We have a 1.5 mm ceramic drive rod whose far end needs guiding and pushing. Datum: the rod's end face, outward positive, mm. A black anodised aluminium post with a 2.5 bore surrounds the rod from −0.96 to 0.29. A flat spring leg must push the rod inward with 35 N. It has a 1.8 hole on the rod's axis, open downward through a 1.6 wide throat, and its working face should end up at about 0.5. The spring is dropped on from above, across the axis, and has to stay there. The rod strokes 5 µm at up to 3 kHz and snaps back in 13 µs, so grams count. Nothing may project past 0.9. Sideways forces from the rod go into the post. 400 a year.

The bush caps the rod and slides in the post, so I turn it from phosphor bronze, which runs well against the post's anodised bore with little grease. It is small, 2.46 mm across and 1.5 mm long, about 0.04 g.

A 0.02 mm gap all round in the 2.5 mm bore lets it slide but keeps the rod central. The rod is bonded in a 1.55 mm socket 0.8 mm deep, and 0.7 mm of solid bronze takes the push.

The outer end is a dome of 2 mm radius. It wedges the spring leg outward as it drops on, then sits in the 1.8 mm hole, whose rim touches the dome 0.49 mm beyond the rod's end. The hole centres itself there, and the leg can't slide off without being spread again.

Outside and socket are cut in one chucking so that they share an axis; the dome follows in a second.

The model, in OpenSCAD:

```openscad
// Rod bush. Caps the rod and slides in the post; its dome leads the preload spring on, and sits in the keyhole.
// Z points outward from the socket's mouth; the rod's end face, the brief's datum, is at z = 0.8.

$fn = 96;

ROD_HOLE_D = 1.55;
BUSH_D = 2.5;
BUSH_PLAY = 0.04;
BUSH_L = 1.5;
BUSH_SOCKET = 0.8;
DOME_R = 2;
eps = 0.01;

module bush() {
    difference() {
        rotate_extrude()
            intersection() {
                square([(BUSH_D - BUSH_PLAY) / 2, BUSH_L]);
                translate([0, BUSH_L - DOME_R])
                    circle(r = DOME_R);
            }
        translate([0, 0, -eps])
            cylinder(d = ROD_HOLE_D, h = BUSH_SOCKET + eps);
    }
}

bush();
```
